- Leads LPG at 2.75 kPa from an inlet at a grill's rear to two valves at its front, 11.4 kW in all.
- Datum: midway between the valves, on the pipe's axis; x to the right, y to the rear.
- Valves: saddles made for 19 mm pipe, 20 mm wide, clamped from below at x = ±152. Each takes gas from the pipe's top through a gasket with a 6 mm bore.
- Inlet fitting: its front face is at x = 290, y = 510, with a spigot 15.8 mm across and 4 mm long.
- The way to the rear is a duct beside the fire, from x = 255 to 314, starting at y = 77. Its inner wall is hot.
- Pipe and valves go in together from the front, straight back.
- Gas-tight for life, outdoors; 2,000 a year.

Straight entry from the front settles the shape: an L whose long leg is parallel to the duct. One bend of 40 mm radius, about two diameters, joins the legs, so there is no elbow joint that could leak.

The tube is stainless 304, 19 x 1.5 mm. The outside suits the saddles, and the 16 mm bore takes the inlet's spigot, which centres the fitting for welding. At x = 290 the pipe keeps 25 mm from the duct's hot wall and 14 mm from the outer one.

Flow is no difficulty. The 11.4 kW is about 0.12 litre a second, or 0.6 m/s in the bore, so the pressure lost is tiny beside 2.75 kPa.

Two 6 mm holes are drilled in the top after bending, which sets them square to the bend's plane. The left end runs on to x = -200, 38 mm past the saddle, and is closed by a welded cap.

CAD program (CadQuery, mm):

```python
"""Manifold."""

import cadquery as cq

FRONT = -296
SHEET = 1.2
BOX_BACK = 250
KNOB_X = 152
VALVE_Y = FRONT + SHEET
VALVE_PORT = 22
PIPE_D, PIPE_WALL, PIPE_R, PIPE_START, PIPE_X, PIPE_HOLE = 19, 1.5, 40, -200, 290, 6
PIPE_Y = VALVE_Y + VALVE_PORT
COLLAR_L = 12
INLET_Y = BOX_BACK - SHEET
PIPE_L = INLET_Y - COLLAR_L - PIPE_Y

path = (
    cq.Workplane("XY")
    .moveTo(PIPE_START, 0)
    .lineTo(PIPE_X - PIPE_R, 0)
    .tangentArcPoint((PIPE_X, PIPE_R), relative=False)
    .lineTo(PIPE_X, PIPE_L)
)
holes = (
    cq.Workplane("XY")
    .rarray(2 * KNOB_X, 1, 2, 1)
    .circle(PIPE_HOLE / 2)
    .extrude(PIPE_D)
)
manifold = (
    cq.Workplane("YZ", origin=(PIPE_START, 0, 0))
    .circle(PIPE_D / 2)
    .circle(PIPE_D / 2 - PIPE_WALL)
    .sweep(path)
    .cut(holes)
)

result = manifold
```
